Body of a small ball-screw slider; it carries two hardened guide rails and bolts to a machine. Heights count from the mounting face, lengths from the front end.

- Ends 340 mm apart. Each takes an end block: M3 screws 16.5 either side of centre, 4 and 14.5 high; 3 mm dowels 18 either side, 9 high.
- Rails: 339 long, 5.6 high, 3.3 thick, inner faces 24.2 apart, mid-height 9. Each has a 30-degree shoulder along its upper inner edge.
- Between them runs a slider 23 wide, its underside 5 high.
- Side covers stand 19 high, their inner faces 26 apart.
- Mounting: rows 36 apart at 40, 115, 215 and 315, by M3 from above or M4 from below. Central 3 mm pins, 2.5 proud, at 115 and 215.
- Load 163 N, 30 off centre, 47 beyond a shelf ending at 225; 177 N lengthwise, 100 high.
- Width up to 48.
- 6,000 a year.

The section is the same from end to end, so I extrude it in 6063-T6 and mill only what must be true: mounting face, ends, rail seats and the reference bands along the sides, 42.6 mm apart.

Each rail lies on a ledge and against a 5 mm high land. The lip above it is rolled down onto the rail's sloping shoulder, which drives the rail into its corner. A groove over the lip guides the roller.

The floor's top is 4.3 mm high and leaves 0.7 mm under the slider. Its underside is relieved by 0.5 mm over the middle 20 mm, so the base rests on two lands and doesn't rock.

One hole serves both ways of mounting: 3.3 mm through passes an M3 screw, and its lower 6 mm is tapped M4. Of the two pin seats, one is round and one a slot, so pin spacing can vary. End dowels press into 2.97 mm holes. A lip to 20 mm high locates the side covers.

The part in build123d (millimetres):

```python
"""Base."""

import math
from build123d import *

LEAD_IN = 0.3  # chamfer at the mouth of holes and seats
PITCH = {2: 0.4, 2.5: 0.45, 3: 0.5, 4: 0.7}
TAP_DRILL = {2: 1.6, 2.5: 2.05, 3: 2.5, 4: 3.3}
DRILL_POINT = 140
BASE_L, BASE_W, BASE_H = 340, 42, 19
BASE_FLOOR = 4.3
BASE_WALL_X = 12.5  # inner face of each wall
LIP_X, LIP_H = 12, 20  # the lip that locates a side cover
ROLLER_GROOVE = [(LIP_X, 15.3), (13.5, 14.4), (13.5, 13.9), (BASE_WALL_X, 13.2)]  # for the roller that closes the rail's seat
DATUM_H, DATUM_W = 4, 42.6  # machined reference band along each side
RELIEF_W, RELIEF_DEPTH = 20, 0.5  # relief of the underside
MOUNT_X, MOUNT_YS = 18, (40, 115, 215, 315)  # through for M3 from above, M4 from below
MOUNT_THREAD = 6
LOCATE_D, LOCATE_DEPTH, LOCATE_SLOT = 3, 3, 4  # 3 H7 hole and slot in the underside
LOCATE_YS = MOUNT_YS[1:3]
END_SCREWS = [(side * 16.5, h) for side in (-1, 1) for h in (4, 14.5)]
END_THREAD = 8
DOWELS = [(-18, 9), (18, 9)]
DOWEL_DEPTH = 4.5
DOWEL_PRESS = 2.97
TRACK_H = 9
RAIL_FACE_X = 12.1
RAIL_BACK_X = 15.4
RAIL_H = 5.6
SHOULDER_DROP = 0.6
SHOULDER_ANGLE = 30
SHOULDER_SLOPE = math.tan(math.radians(SHOULDER_ANGLE))
SHOULDER_X = RAIL_FACE_X + SHOULDER_DROP / SHOULDER_SLOPE
SEAT_MOUTH = RAIL_H / 2 - (SHOULDER_X - BASE_WALL_X) * SHOULDER_SLOPE
SEAT_LAND, SEAT_RELIEF, SEAT_ROOM = 5, 0.2, 0.3  # the milled land behind a rail, the relief above it, and the room over the rail
SIDE_IN_X = 13


def facing_front(y):
    return Plane((0, y, 0), x_dir=(1, 0, 0), z_dir=(0, -1, 0))


def facing_rear(y):
    return Plane((0, y, 0), x_dir=(-1, 0, 0), z_dir=(0, 1, 0))


def both_sides(half):
    """A whole outline from its right half."""
    return [*half, *[(-u, *rest) for u, *rest in reversed(half)]]


def outline(corners, plane=Plane.XY):
    with BuildSketch(plane) as sketch:
        Polygon(*[corner[:2] for corner in corners], align=None)
        for u, v, radius in (corner for corner in corners if len(corner) == 3):
            fillet(sketch.vertices().sort_by_distance((u, v, 0))[0], radius)
    return sketch.sketch


def turned(profile, axis=Axis.Z):
    """A solid of revolution from (radius, place along the axis)."""
    with BuildPart() as solid:
        revolve(outline(profile, Plane.XZ if axis == Axis.Z else Plane.XY), axis)
    return solid.part


def point_length(d):
    return d / 2 / math.tan(math.radians(DRILL_POINT / 2))


def drill_depth(size, thread):
    """A blind tapped hole is drilled three pitches deeper than its thread."""
    return thread + 3 * PITCH[size]


def drilled(d, depth, lead_in=0):
    """A drilled or reamed hole, from z = 0 down."""
    mouth = [(d / 2 + lead_in, 0), (d / 2, -lead_in)] if lead_in else [(d / 2, 0)]
    return turned([(0, 0), *mouth, (d / 2, -depth), (0, -depth - point_length(d))])


def tapped(size, thread, depth=None):
    """A tapped hole, from z = 0 down."""
    core, depth = TAP_DRILL[size], depth or drill_depth(size, thread)
    return turned([(0, 0), (size / 2, 0), (size / 2, -thread), (core / 2, -thread), (core / 2, -depth), (0, -depth - point_length(core))])


def seat(d, depth, lead_in=LEAD_IN):
    """A flat-bottomed bore with its lead-in, from z = 0 down."""
    return turned([(0, 0), (d / 2 + lead_in, 0), (d / 2, -lead_in), (d / 2, -depth), (0, -depth)])


def base_section(stock=0, gape=0):
    """The extrusion; stock is left on the mounting face, the reference bands and the rails' ledges and lands. gape: of each lip, before it is rolled onto its rail."""
    edge, back, land = BASE_W / 2, RAIL_BACK_X + SEAT_RELIEF, RAIL_BACK_X - stock
    roof, land_top, ledge = RAIL_H / 2 + SEAT_ROOM, SEAT_LAND - RAIL_H / 2, stock - RAIL_H / 2
    band = [(DATUM_W / 2 + stock, -stock), (DATUM_W / 2 + stock, DATUM_H), (edge, DATUM_H)]
    root = SHOULDER_X + (SEAT_ROOM - gape) / SHOULDER_SLOPE
    rail_seat = [(BASE_WALL_X, SEAT_MOUTH + gape), (root, roof), (back, roof), (back, land_top), (land, land_top), (land, ledge), (BASE_WALL_X, ledge)]
    groove = [*ROLLER_GROOVE[:2], *[(x, h + share * gape) for (x, h), share in zip(ROLLER_GROOVE[2:], (0.5, 1))]]
    return both_sides([(RELIEF_W / 2, RELIEF_DEPTH), (RELIEF_W / 2 + RELIEF_DEPTH + stock, -stock), *band, (edge, BASE_H, 0.6),
                       (SIDE_IN_X, BASE_H), (SIDE_IN_X, LIP_H, 0.4), (LIP_X, LIP_H, 0.4), *groove,
                       *[(x, TRACK_H + z) for x, z in rail_seat], (BASE_WALL_X, BASE_FLOOR, 0.8)])


gape = 0

mounts = [(side * MOUNT_X, y) for side in (-1, 1) for y in MOUNT_YS]
with BuildPart() as base:
    extrude(outline(base_section(gape=gape), facing_rear(0)), BASE_L)
    with Locations(*[Location((x, y, 0), (180, 0, 0)) for x, y in mounts]):
        add(tapped(4, MOUNT_THREAD, BASE_H), mode=Mode.SUBTRACT)
    with Locations(*[(x, y, BASE_H) for x, y in mounts]):
        add(seat(TAP_DRILL[4], 1, 0.4), mode=Mode.SUBTRACT)
    with BuildSketch():  # locating hole and slot
        with Locations((0, LOCATE_YS[1])):
            Circle(LOCATE_D / 2)
        with Locations((0, LOCATE_YS[0])):
            SlotOverall(LOCATE_SLOT, LOCATE_D, rotation=90)
    extrude(amount=LOCATE_DEPTH, mode=Mode.SUBTRACT)
    with Locations(facing_front(0), facing_rear(BASE_L)):
        with Locations(*END_SCREWS):
            add(tapped(3, END_THREAD), mode=Mode.SUBTRACT)
        with Locations(*DOWELS):
            add(drilled(DOWEL_PRESS, DOWEL_DEPTH, LEAD_IN), mode=Mode.SUBTRACT)

result = base.part
```
